Five times a year a small claw machine needs this free-running piece, which steadies a carriage sideways on the far flank of its lower rail. It turns on a greased 4 mm steel sleeve. The rail's ridge is 6 mm below the sleeve's axis, and its flank falls away at 28° but ends 6.7 mm from the ridge. Along the axis from the ridge's plane, the driven half of the roller stops 0.1 mm on the other side. A wheel with a 7.4 mm bore, which turns the opposite way, begins at 7.6 mm. The piece carries up to about 2 N while rolling at 93 mm/s, and must rub as little as possible on either neighbour.

The space between the two neighbours is 7.7 mm, and I fill 7.3 mm of it. That leaves 0.2 mm at each end when the piece is centred. Under load it doesn't stay there: the sloping flank pushes it away from the ridge with up to 2 N × tan 28° = 1.1 N, so it runs against the wheel and 0.4 mm clear of the driven half.

Its face follows the flank at 28°, from 6.05 mm radius at the waist to 9.5 mm. The slope ends 6.6 mm from the ridge when the piece is centred, just inside the flank's end. Against the wheel it ends at 6.8 mm, and the last 0.1 mm simply carries nothing.

The wheel turns backwards, so contact with it should be close to the axis, where friction has little leverage. A land 9 mm across therefore stands 0.2 mm proud of the cone's end. It is wider than the wheel's 7.4 mm bore, so it meets a ring only 0.8 mm wide. The two rub whenever the carriage travels, so the land is greased like the sleeve.

PETG is hard enough for 2 N on a greased journal. The cone is printed on its waist in fine layers, and its bore is reamed to 4.2 mm, with a small lead-in at both ends.

The part in build123d (millimetres):

```python
"""Short cone. Its waist is at z = 0, 0.1 mm from the ridge's plane when centred, and z runs toward the wheel."""

from math import radians, tan
from build123d import *

LEAD_IN = 0.3
FLANK = 28
RIM_LAND = 0.6
SLOPE = tan(radians(FLANK))
RIDGE_R = 6
CONE_L = 12.3
WAIST_GAP = 0.2
WAIST_R = RIDGE_R + WAIST_GAP / 2 * SLOPE
JOURNAL_FREE = 4.2
END_PLAY = 0.2
BEARING_D = 9
WHEEL_W = 4.8
WHEEL_Z = CONE_L - WHEEL_W
SHORT_CONE_L = WHEEL_Z - END_PLAY
UP = (Align.CENTER, Align.CENTER, Align.MIN)


def facing(at, way):
    return Plane(origin=at, z_dir=way)


def bore(at, way, d, depth, lead=0.0, through=False):
    """A hole that enters at `at` along `way`, with a 45 degree lead-in at its mouth, or at both ends."""
    r = d / 2
    far = [(r, depth - lead), (r + lead, depth)] if through and lead else [(r, depth)]
    near = [(r + lead, 0), (r, lead)] if lead else [(r, 0)]
    section = Face(Wire.make_polygon([(x, 0, z) for x, z in [(0, 0), *near, *far, (0, depth)]]))
    return facing(at, way) * Solid.revolve(section, 360, Axis.Z)


def cone_section(start=0, end=CONE_L, grow=0):
    """Half a roller, from the waist at z = 0 to its rim, or a slice of it."""
    waist, rim = (WAIST_R + grow + z * SLOPE for z in (start, end - RIM_LAND))
    with BuildSketch(Plane.XZ, mode=Mode.PRIVATE) as section:
        Polygon((0, start), (waist, start), (rim, end - RIM_LAND), (rim, end), (0, end), align=None)
    return section.sketch


with BuildPart() as cone:
    revolve(cone_section(end=SHORT_CONE_L - END_PLAY), Axis.Z)
    Cylinder(BEARING_D / 2, SHORT_CONE_L, align=UP)  # a small land, so that the rim wheel rubs near the axis only
    add(bore((0, 0, 0), (0, 0, 1), JOURNAL_FREE, SHORT_CONE_L, LEAD_IN, through=True), mode=Mode.SUBTRACT)

result = cone.part
```
